Roof of a spraying drone's flat body, 36 mm above a similar floor plate. 200 a year, used outdoors and wet. Datum: body centre, nose at 90°.

- Six arm roots at 0°, 60° and so on. Each has M3 threads 123 and 176 mm out, 19.5 mm either side of the arm's axis. The root blocks end at 196 mm.
- A screw 208 mm out on each arm's axis is driven from above.
- Six walls between the arms, outer faces at 182 mm, with post threads (M3) 176 mm out and 59 mm either side.
- Cover posts (M3) at radius 113 mm, at 30°, 150°, 210° and 330°.
- Mast foot, 30 mm wide, 147 mm ahead: three M3 on a 22 mm circle at 30°, 150° and 270°. Its lead needs an 8 mm grommet hole close behind.
- A circuit board 134 mm across must lift out through the middle.
- A removable deck on its own posts fills the middle, level with this plate: a hexagon 162 mm across flats, corners toward the arms and rounded to 6 mm. It needs a 1 mm gap all round.
- Full thrust at one arm: about 1,030 N up at the outer screws and 940 N down at the inner ones, shared with the floor plate.
- The shop can't cut carbon. Low mass matters.

Everything this plate joins lies in one plane, so it is a flat sheet: 3 mm phenolic laminate, routed. It has about half the density of aluminium and stands the wet.

The outline is a hexagon 370 mm across its flats, which covers the walls by 3 mm. Left whole, its corners would reach 214 mm and hide the screws at 208 mm. They are cut off at 200 mm, still 4 mm beyond the root blocks.

The middle opening is a hexagon 164 mm across flats, which leaves the deck its 1 mm gap. With the deck off, the 134 mm board comes out with the roof in place. What remains is a continuous ring that ties all six roots together.

The 36 root and post holes are countersunk. Each sink is 1.7 mm deep and leaves 1.3 mm of sheet below the cone. Cover and mast holes are plain 3.4 mm. The 8 mm lead hole sits 14 mm left of the centreline and 124 mm ahead, clear of the mast's foot.

CAD program (build123d, mm):

```python
"""Top plate."""

from math import cos, radians, sin, tan
from typing import NamedTuple
from build123d import *

ARMS = range(6)  # anticlockwise from the right side arm
PLATE_T = 3
PLATE_SIDE = 185
PLATE_CORNER = 200
PLATE_ROUND = 4
WALL_R = 180
POST_W = 8
POST_SPAN = 118
DECK_SIDE = 81
DECK_GAP = 1
DECK_ROUND = 6
COVER_EAR_R = 113
COVER_EARS = (30, 150, 210, 330)
STOP_R = 117
STOP_L = 12
CLAMP_R = 170
CLAMP_SCREW_Y = 19.5
SCREW_EDGE = 6
MAST_Y = 147
MAST_PCD = 22
MAST_LEAD = (-14, 124)
MAST_LEAD_HOLE = 8
CLEAR = {3: 3.4, 4: 4.5, 5: 5.5, 6: 6.6}
DOWN = (0, 0, -1)


class Drilled(NamedTuple):
    """A hole from a point on the surface. With a pitch it is tapped over its depth."""
    at: tuple
    along: tuple
    d: float
    depth: float
    pitch: float = 0
    blind: bool = False
    sink: float = 0
    ream: bool = False
    flat: bool = False

    @property
    def drill_depth(self):
        return self.depth + 4 * self.pitch * self.blind


def clearance(at, along, size, depth, sunk=False):
    return Drilled(at, along, CLEAR[size], depth, sink=2.24 * size * sunk)


def polar(radius, angle, across=0):
    a = radians(angle)
    return radius * cos(a) - across * sin(a), radius * sin(a) + across * cos(a)


def lathe_section(points):
    with BuildSketch(Plane.XZ) as section:
        Polygon(*points, align=None)
    return section.sketch


def turned(points):
    """A solid of revolution about z from (radius, height) points."""
    with BuildPart() as solid:
        revolve(lathe_section(points), Axis.Z)
    return solid.part


def drill(holes):
    """Cuts these holes in the part that is being built."""
    tools = []
    for h in holes:
        r, core = h.d / 2, (h.d - h.pitch) / 2
        points = [(0, 0), (h.sink / 2, 0), (r, h.sink / 2 - r)] if h.sink else [(0, 0), (r, 0)]
        points += [(r, h.depth)] + [(core, h.depth), (core, h.drill_depth)] * bool(h.pitch and h.blind)
        points += [(0, h.drill_depth + core * tan(radians(31)) * (h.blind and not h.flat))]
        tools.append(Plane(h.at, z_dir=h.along).location * turned(points))
    add(tools, mode=Mode.SUBTRACT)


def hexagon(side, corner=None, radius=0, turn=0):
    """Long sides between the arms, at this distance from the centre; corners cut off toward the arms."""
    with BuildSketch() as outline:
        RegularPolygon(side, 6, major_radius=False, rotation=turn)
        if corner:
            RegularPolygon(corner, 6, major_radius=False, rotation=30, mode=Mode.INTERSECT)
        if radius:
            fillet(outline.vertices(), radius)
    return outline.sketch


CLAMP_SCREW_X, STOP_SCREW_X = CLAMP_R + SCREW_EDGE, STOP_R + STOP_L / 2
ROOT_POINTS = [polar(r, 60 * k, s * CLAMP_SCREW_Y) for k in ARMS for r in (CLAMP_SCREW_X, STOP_SCREW_X) for s in (-1, 1)]
POST_POINTS = [polar(WALL_R - POST_W / 2, 30 + 60 * k, s * POST_SPAN / 2) for k in ARMS for s in (-1, 1)]
COVER_POINTS = [polar(COVER_EAR_R, a) for a in COVER_EARS]
MAST_POINTS = [polar(MAST_PCD / 2, a) for a in (30, 150, 270)]


def plate_holes(points, size=3, sunk=False, thick=PLATE_T):
    return [clearance((x, y, thick), DOWN, size, thick, sunk) for x, y in points]


TOP_HOLES = (plate_holes(ROOT_POINTS + POST_POINTS, sunk=True) + plate_holes(COVER_POINTS + [(x, y + MAST_Y) for x, y in MAST_POINTS])
             + [Drilled((*MAST_LEAD, PLATE_T), DOWN, MAST_LEAD_HOLE, PLATE_T)])


def top_outline():
    return hexagon(PLATE_SIDE, PLATE_CORNER, PLATE_ROUND) - hexagon(DECK_SIDE + DECK_GAP, radius=DECK_ROUND + DECK_GAP)


outline = top_outline()
holes = TOP_HOLES
thick = PLATE_T

with BuildPart() as part:
    extrude(outline, thick)
    drill(holes)

result = part.part
```
